Everything in the robot's head must hang on one part that nods. Datum: the nod axis at mid-width; x right, y back, z up, mm.

- Centre: a fixed yoke, 68 wide, 42 deep. The head nods 21 degrees down and 10 up round it.
- Left: a flanged bearing, 24 outside, flange seated at x = -41.8.
- Right: a hub, pilot 24, flange 40 seated at x = 74.5, three 2.9 screws on a 33 circle. It turns in a flanged bearing in a housing on the yoke, flange seated at x = 60.4.
- Rear shell: holes (x, z) = (±52, -2), (±31, 50) on y = 55.
- Face shell: (±84, -4) on y = -40.
- Chin bowl: (x, y) = (±60, 39), (±14, -37), under z = -15.5.
- Eye mask: (±66, -68), (0, -85), on z = -12.5.
- Driver board: holes 54 x 26 about z = 22, on y = 47.

Guests push an antenna, 146 above the axis, with 50 N. Head leads need tying points. Build 100 a year.

Seats face five ways here, which would mean many set-ups on a mill. Printed in PA12 powder, floor, cheeks, back wall and cable eyes come out as one piece without supports. Only the two bores need more: they are reamed in line afterwards, the left one 0.03 mm under the bearing's size. The program draws the part for printing, with both bores 0.6 mm under their finished 23.97 and 24 mm: a printed bore can come out 0.3 mm wide, and one drawn at finished size would then leave the reamer nothing to cut.

The floor is 3 mm thick, with a well 68 mm deep round the yoke. At full bow the yoke's edge comes 28.4 mm from the centre, so 5.6 mm stays free, or 4.6 mm at the two front bosses for the chin bowl's screws.

A sideways push makes 50 × 146 = 7.3 N m. Over bearings about 103 mm apart that is 71 N on each cheek, which 6.5 mm of nylon bears easily.

A backward push arrives at the upper screws of the rear shell. A strut therefore runs from the top of each cheek to the 3 mm back wall, and a rib crosses behind it. Screws for hub, driver and rear shell form their own threads in the nylon.

CAD program (build123d, mm):

```python
"""Head carrier. x and y are the brief's; z = 0 lies 8 below the nod axis."""

import math
from build123d import *

PLATE = 3.04
LEAD_IN = 0.4
BEARING_GRIP = 0.03
REAM = 0.6                              # left on the diameter of both printed bores for the reamer
END_PLAY = 0.3                          # along the nod axis
CLEAR = {2: 2.4, 2.2: 2.5, 2.9: 3.3, 3: 3.4, 4: 4.5, 5: 5.5}
PILOT = {2.2: 1.8, 2.9: 2.4}            # for thread-forming screws, which go into nylon only
BOSS_D, SMALL_BOSS_D = 8, 6
LUG_T = 3
SERVO_LUG = -15
F6802 = (15, 24, 5, 26, 1.1, 17.9)
GEAR_SCREW_R = 19
YOKE_W = 62
YOKE_OUT = YOKE_W / 2 + PLATE
PIVOT_HUB = (17.5, 6.4)
PIVOT_SCREW_R = 12
HUB_L = 28.5
HUB_FLANGE = (40, 3)
HUB_SCREW_R = 16.5
HUB_PILOT_D = 24
TILT_DISC_X = YOKE_W / 2 - SERVO_LUG
TILT_UP = 8                             # nod axis above z = 0
BAFFLE_FEET = [(66, -68), (-66, -68), (0, -85)]
EYE_SCREW_R = 34.2
CARRIER_Z, CARRIER_T = -4.5, 3          # the carrier, its screws and the eye driver
CARRIER_HALF = TILT_DISC_X + HUB_L
CARRIER = [(10, -91), (72, -72), (74, -62), (90, -42), (90, 10), (CARRIER_HALF, 28), (CARRIER_HALF, 55)]
CARRIER_WELL = 68
CHEEK_T, CHEEK_R = 6.5, 21
STRUT_W, STRUT_Z = 6, 51                # a strut from each cheek props the back wall, where a rib runs across it
BACK_Y, BACK_WALL = 55, [(CARRIER_HALF, CARRIER_Z), (CARRIER_HALF, STRUT_Z), (38, 66)]
BACK_RIB = [(CARRIER_HALF, BACK_Y), (45, 72)]
HEAD_SCREWS = [(s * x, z) for x, z in ((52, 6), (31, 58)) for s in (1, -1)]
FACE_SCREWS, FACE_Y = [(s * 84, 4) for s in (1, -1)], -40
CHIN_SCREWS = [(s * x, y) for x, y in ((60, 39), (14, -37)) for s in (1, -1)]
CABLE_EYES, CABLE_EYE_X, CABLE_EYE_D = [(-20, 19), (16, 22)], -60, 9     # y and z; the harness is tied to them
DRIVER_Z = 30
DRIVER_PITCH = (54, 26)
DRIVER_POST = 5


def front(y):
    """The plane at y on which a sketch reads x, z; it extrudes toward the viewer."""
    return Plane.XZ.offset(-y)


def both_sides(points):
    """A right-hand edge and its mirror image, as one outline."""
    return [*points, *[(-x, v) for x, v in points[::-1] if x]]


def corners(width, height, z=0):
    return [(s * width / 2, z + t * height / 2) for t in (1, -1) for s in (1, -1)]


def ring_of(radius, count, start=0):
    return [(radius * math.cos(a), radius * math.sin(a)) for a in (math.radians(start + 360 * k / count) for k in range(count))]


GEAR_HOLES, PIVOT_HOLES, HUB_HOLES, EYE_HOLES = (ring_of(radius, 3, 90) for radius in (GEAR_SCREW_R, PIVOT_SCREW_R, HUB_SCREW_R, EYE_SCREW_R))


def span(x, y, z):
    """A block between the given limits."""
    return Solid.make_box(x[1] - x[0], y[1] - y[0], z[1] - z[0], Plane((x[0], y[0], z[0])))


def rods(plane, points, diameter, length):
    """Round bosses or holes that start on a plane."""
    with BuildPart() as part:
        with BuildSketch(plane):
            with Locations(*points):
                Circle(diameter / 2)
        extrude(amount=length)
    return part.part


def seat(plane, diameter, length):
    """A bore as printed, for reaming to that diameter; the lead-in at both mouths outlasts the reamer."""
    r, c = (diameter - REAM) / 2, LEAD_IN + REAM / 2
    return turned([(0, 0), (r + c, 0), (r, c), (r, length - c), (r + c, length), (0, length)]).moved(plane.location)


def turned(profile, plane=Plane.XZ, axis=Axis.Z):
    """The solid of a closed half section."""
    with BuildPart() as part:
        with BuildSketch(plane):
            with BuildLine():
                Polyline(*profile, close=True)
            make_face()
        revolve(axis=axis)
    return part.part


IDLE_BEARING_X = -YOKE_OUT - PIVOT_HUB[1] - END_PLAY
IDLE_CHEEK = (IDLE_BEARING_X - F6802[4] - CHEEK_T, IDLE_BEARING_X - F6802[4])
DRIVEN_CHEEK = (CARRIER_HALF - CHEEK_T, CARRIER_HALF)

floor, axis, brow = CARRIER_Z - CARRIER_T, [(0, TILT_UP)], TILT_UP + CHEEK_R
driver_screws = corners(*DRIVER_PITCH, DRIVER_Z)
with BuildPart() as part:
    with BuildSketch(Plane.XY.offset(floor)):
        Polygon(*both_sides(CARRIER), align=None)
        with Locations(((IDLE_CHEEK[1] + DRIVEN_CHEEK[0]) / 2, 0)):
            RectangleRounded(DRIVEN_CHEEK[0] - IDLE_CHEEK[1], CARRIER_WELL, 4, mode=Mode.SUBTRACT)
        with Locations((30, -57), (-30, -57)):
            SlotOverall(48, 22, mode=Mode.SUBTRACT)
        with Locations(*CHIN_SCREWS):
            Circle(BOSS_D / 2)
        with Locations(*CHIN_SCREWS, *BAFFLE_FEET):
            Circle(CLEAR[3] / 2, mode=Mode.SUBTRACT)
    extrude(amount=CARRIER_T)
    for x0, _ in (IDLE_CHEEK, DRIVEN_CHEEK):
        with BuildSketch(Plane.YZ.offset(x0)):
            with Locations(*axis):
                Circle(CHEEK_R)
            Polygon((-CARRIER_WELL / 2 - 10, CARRIER_Z), (BACK_Y, CARRIER_Z), (BACK_Y, TILT_UP + 12), (-12, TILT_UP + 12), align=None)
            Polygon((0, brow - STRUT_W), (BACK_Y, STRUT_Z - STRUT_W), (BACK_Y, STRUT_Z), (0, brow), align=None)
        extrude(amount=CHEEK_T)
    with BuildSketch(front(BACK_Y)):
        Polygon(*both_sides(BACK_WALL), align=None)
    extrude(amount=CARRIER_T)
    with BuildSketch(Plane.XY.offset(STRUT_Z)):
        Polygon(*both_sides(BACK_RIB), align=None)
    extrude(amount=-CARRIER_T)
    add(rods(front(BACK_Y), HEAD_SCREWS, BOSS_D, 10))
    add(rods(front(BACK_Y), driver_screws, SMALL_BOSS_D, CARRIER_T + DRIVER_POST))
    for y, z in CABLE_EYES:
        with BuildSketch(front(y + 1)):
            with Locations((CABLE_EYE_X, z)):
                Circle(CABLE_EYE_D / 2 + 2)
                Rectangle(CABLE_EYE_D, z - CARRIER_Z, align=(Align.CENTER, Align.MAX))
                Circle(CABLE_EYE_D / 2, mode=Mode.SUBTRACT)
        extrude(amount=2)
    for x, z in FACE_SCREWS:
        add(span((x - 5, x + 5), (FACE_Y, FACE_Y + LUG_T), (CARRIER_Z, z + 5)))
    with BuildPart(mode=Mode.SUBTRACT):
        add(seat(Plane.YZ.offset(IDLE_CHEEK[0]).shift_origin((IDLE_CHEEK[0], 0, TILT_UP)), F6802[1] - BEARING_GRIP, CHEEK_T))
        add(seat(Plane.YZ.offset(DRIVEN_CHEEK[0]).shift_origin((DRIVEN_CHEEK[0], 0, TILT_UP)), HUB_PILOT_D, CHEEK_T))
        add(rods(Plane.YZ.offset(DRIVEN_CHEEK[1]), axis, HUB_FLANGE[0] + 1, HUB_L + HUB_FLANGE[1] + 1))
        add(rods(Plane.YZ.offset(DRIVEN_CHEEK[0]), [(y, z + TILT_UP) for y, z in HUB_HOLES], PILOT[2.9], CHEEK_T))
        add(rods(front(BACK_Y), HEAD_SCREWS, PILOT[2.9], 10))
        add(rods(front(BACK_Y), driver_screws, PILOT[2.2], CARRIER_T + DRIVER_POST))
        add(rods(front(FACE_Y), FACE_SCREWS, CLEAR[3], -LUG_T))

result = part.part
```
